At the tip of a robot's wrist, a ring has to clamp the tool flange's bearing and hold the outer seal. That ring is yours.

Datum is the wrist body's front face, aluminium, 114 mm across. The bearing's outer ring, 86 mm in diameter, stands 6 mm proud of it. The flange turns inside, with a 62 mm track for a 62 × 80 × 8 lip seal, and its tool face is 26 mm in front of the datum. Keep behind that face, so that wide tools clear you.

The body's face has a 21 mm bore for a shaft sleeve, centred 43.5 mm from the axis at 180 degrees. It must be covered, and no screw can go there. At 90 degrees a 6 mm gauge pin, parallel to the axis and 56 mm from it, finds the zero position.

Tilting load on the bearing reaches 20 N m. Coolant outside, grease inside. 1,200 a year.

The ring is turned from 6061 tube, 114 mm outside to match the body, and reaches 22 mm from the datum, 4 mm behind the tool face.

From the back, an 86 mm recess takes the bearing ring and bears on its end. The ring is left to stand 0.15 mm off the body, so that the screws clamp the bearing and not the face. Sealing compound fills that gap. In front, an 80 mm bore holds the seal against a lip 1.5 mm thick, whose 72 mm opening clears the flange's track by 5 mm.

Seven M4 screws sit on a 98 mm circle, heads sunk. A screw at 180 degrees would land in the sleeve's bore, so two stand at 152 and 208 instead and press the ring down on both sides of it. Tilting puts only about 4 × 20 / (7 × 0.098) = 117 N on the worst screw.

A notch in the rim at 90 degrees, 7 mm deep, takes the gauge pin.

The model, in OpenSCAD:

```openscad
// Wrist nose.

$fn = 96;

eps = 0.1;

CLEAR = 4.5;      // M4 screws
COUNTERBORE = 8;
NIP = 0.15;  // what clamps a bearing ring stands this far off its housing, so that its screws pull on the ring
HOME_PIN = 6;  // with a joint at zero, a gauge pin of this size lies in a notch of each of its two links

WRIST_R = 57;
NOSE_SCREWS = [0, 60, 120, 152, 208, 240, 300];
SCREW_CIRCLE_R = 49;

TOP = 22;
SCREW_SEAT = 17;
NOTCH_FLOOR = 15;

NOSE = [
    [43, 6],
    [43, NIP + 0.5], [43.5, NIP],
    [WRIST_R - 0.5, NIP], [WRIST_R, NIP + 0.5],
    [WRIST_R, TOP - 1], [WRIST_R - 1, TOP],
    [36, TOP],
    [36, 20.5],
    [40, 20.5],
    [40, 6.5], [40.5, 6]
];

module screw_hole() {
    translate([0, 0, -eps])
        cylinder(d = CLEAR, h = SCREW_SEAT + 2 * eps);
    translate([0, 0, SCREW_SEAT])
        cylinder(d = COUNTERBORE, h = TOP - SCREW_SEAT + eps);
}

module home_notch(radius, angle) {
    rotate([0, 0, angle])
        translate([0, 0, NOTCH_FLOOR])
            linear_extrude(TOP - NOTCH_FLOOR + eps)
                hull()
                    for (out = [0, HOME_PIN])
                        translate([radius + out, 0])
                            circle(d = HOME_PIN);
}

difference() {
    rotate_extrude($fn = 360)
        polygon(NOSE);

    for (angle = NOSE_SCREWS)
        rotate([0, 0, angle])
            translate([SCREW_CIRCLE_R, 0, 0])
                screw_hole();

    home_notch(WRIST_R - 1, 90);  // a gauge on the flange's pilot and dowel hole carries the pin
}
```
